- Turns a lengthwise motor's drive through 90 degrees and begins the reduction, 3:1 at the motor and 3:1 at the next gear.
- Runs on a fixed 1.0 mm steel pin between frame faces 3.65 mm apart; the outboard one is the datum.
- Motor pinion: 8 teeth, module 0.3, tip radius 1.56 mm, root radius 0.9 mm. Its axis crosses the pin's at right angles, 2.7 mm from the datum. It extends from 2.6 to 5.0 mm from the pin's axis.
- Next gear: 27 teeth, module 0.3, shift -0.4, axis 5.35 mm away, 2.1 to 3.1 mm from the datum.
- A fixed post comes within 4.4 mm of the pin's axis.
- 8,300 rpm; about 1 mN m at stall.
- 6,000 a year, greased and covered.

Eight pinion teeth and a 3:1 step make 24 crown teeth. They stand 0.73 mm high on the face of a disc, at radii of 3.45 to 4.02 mm, inside the motor pinion's length. The disc's 4.05 mm radius passes the post. With the hub on the datum, the motor pinion's tips clear the disc by 0.19 mm, but its roots clear the crown's teeth by only 1.8 - 1.68 = 0.12 mm. The crown has 0.15 mm of float, so if it is pushed fully inboard its teeth touch those roots. The inboard hub must be 0.22 mm high instead of 0.15 mm, which leaves 0.08 mm of float and 0.04 mm at the roots.

A 9-tooth pinion on the same piece drives the next gear. It is nylon, moulded in one, because the teeth are small and thin.

The mesh pushes the crown outward, so a hub 1.9 mm across and 0.15 mm high runs on the outboard face. The bore is 1.08 mm.

The gate is sunk 0.4 mm into the 0.8 mm disc so that its stub stays below the hub. A 0.2 mm step on the other side brings the wall there back to 0.6 mm. The step's 2.4 mm radius ends 0.2 mm short of the motor pinion.

The part in FreeCAD (millimetres):

```python
"""Crown gear. z points inboard from the disc's outboard face, which runs 0.15 inboard of the datum."""

import math
import FreeCAD as App
import Part
from FreeCAD import Vector

LEAD_IN = 0.3
MODULE, PRESSURE_ANGLE, SHIFT, BACKLASH = 0.3, 20, 0.4, 0.07
CROWN_TEETH = 24
PINION_TEETH, PINION_TIP_R, PINION_ROOT_R = 9, 1.74, 1.03
BEARING_PLAY = 0.08
CROWN_L = 3.2
CROWN_DISC = 0.8
HUB_D, HUB_H = 1.9, 0.15  # thrust hubs, which place each gear between two faces of the frame
GATE_R, GATE_WELL_D, GATE_WELL_H = 1.6, 1.2, 0.4  # a well sinks the gate, so that a vestige of 0.5 stays below the thrust hub
CROWN_STEP_R, CROWN_STEP_H = 2.4, 0.2  # a step round the crown's pinion keeps the wall behind its well
CROWN_R, CROWN_TOOTH_H = 4.05, 0.73
CROWN_SECTIONS = [(3.45, 0.52, 0.16), (4.02, 0.9, 0.1)]  # radius, thickness at the root, at the tip
PIN_D = 1.0


def polar(r, angle):
    return Vector(r * math.cos(angle), r * math.sin(angle), 0)


def teeth_outline(teeth, shift, tip_r, root_r, first):
    """Involute teeth with round roots and radial feet, or parallel ones if shift is negative; one stands first degrees from +x."""
    pressure = math.radians(PRESSURE_ANGLE)
    base_r = MODULE * teeth / 2 * math.cos(pressure)
    thick = MODULE * (math.pi / 2 + 2 * shift * math.tan(pressure)) - BACKLASH / 2

    def flank(r, middle, side):
        roll = math.acos(min(base_r / r, 1))
        half = thick / (MODULE * teeth) + math.tan(pressure) - pressure - math.tan(roll) + roll
        return polar(r, middle + side * half * (max(base_r / r, 1) if shift < 0 else 1))

    step, foot_r = 2 * math.pi / teeth, root_r + 0.35 * MODULE
    mid_r = 0.6 * base_r + 0.4 * tip_r
    edges = []
    for k in range(teeth):
        middle = math.radians(first) + k * step
        edges += [
            Part.LineSegment(flank(foot_r, middle, -1), flank(base_r, middle, -1)).toShape(),
            Part.Arc(*[flank(r, middle, -1) for r in (base_r, mid_r, tip_r)]).toShape(),
            Part.Arc(flank(tip_r, middle, -1), polar(tip_r, middle), flank(tip_r, middle, 1)).toShape(),
            Part.Arc(*[flank(r, middle, 1) for r in (tip_r, mid_r, base_r)]).toShape(),
            Part.LineSegment(flank(base_r, middle, 1), flank(foot_r, middle, 1)).toShape(),
            Part.Arc(flank(foot_r, middle, 1), polar(root_r, middle + step / 2), flank(foot_r, middle + step, -1)).toShape(),
        ]
    return Part.Face(Part.Wire(edges))


def pinion_outline():
    return teeth_outline(PINION_TEETH, SHIFT, PINION_TIP_R, PINION_ROOT_R, -90)


def bore(d, length, start=0.0, lead=LEAD_IN):
    """A bore along z, with its lead-in at start."""
    base = Vector(0, 0, start)
    return Part.makeCylinder(d / 2, length, base).fuse(Part.makeCone(d / 2 + lead / 3, d / 2, lead, base))


def gate_well(r=GATE_R):
    """In a gear's outer face, beside the hub."""
    return Part.makeCone(GATE_WELL_D / 2, GATE_WELL_D / 2 - 0.1, GATE_WELL_H, Vector(r, 0, 0))


disc = Part.makeCylinder(CROWN_R, CROWN_DISC)
step = Part.makeCone(CROWN_STEP_R, CROWN_STEP_R - CROWN_STEP_H, CROWN_STEP_H, Vector(0, 0, CROWN_DISC))
pinion = pinion_outline().extrude(Vector(0, 0, CROWN_L))

sections = []
for r, root, tip in CROWN_SECTIONS:
    top = CROWN_DISC + CROWN_TOOTH_H
    sections.append(Part.makePolygon([
        Vector(r, -root / 2, CROWN_DISC),
        Vector(r, root / 2, CROWN_DISC),
        Vector(r, tip / 2, top),
        Vector(r, -tip / 2, top),
        Vector(r, -root / 2, CROWN_DISC),
    ]))
tooth = Part.makeLoft(sections, True, True)
teeth = [tooth.rotated(Vector(0, 0, 0), Vector(0, 0, 1), k * 360 / CROWN_TEETH) for k in range(CROWN_TEETH)]

# Thrust hubs on both ends of the gear, and the bore that turns on the pin
hub = Part.makeCylinder(HUB_D / 2, CROWN_L + 2 * HUB_H, Vector(0, 0, -HUB_H))

crown = disc.multiFuse([step, pinion] + teeth).removeSplitter()
crown = crown.fuse(hub).removeSplitter()
crown = crown.cut(bore(PIN_D + BEARING_PLAY, CROWN_L + 2 * HUB_H, -HUB_H))
crown = crown.cut(gate_well())

result = crown.removeSplitter()
Part.show(result)
```
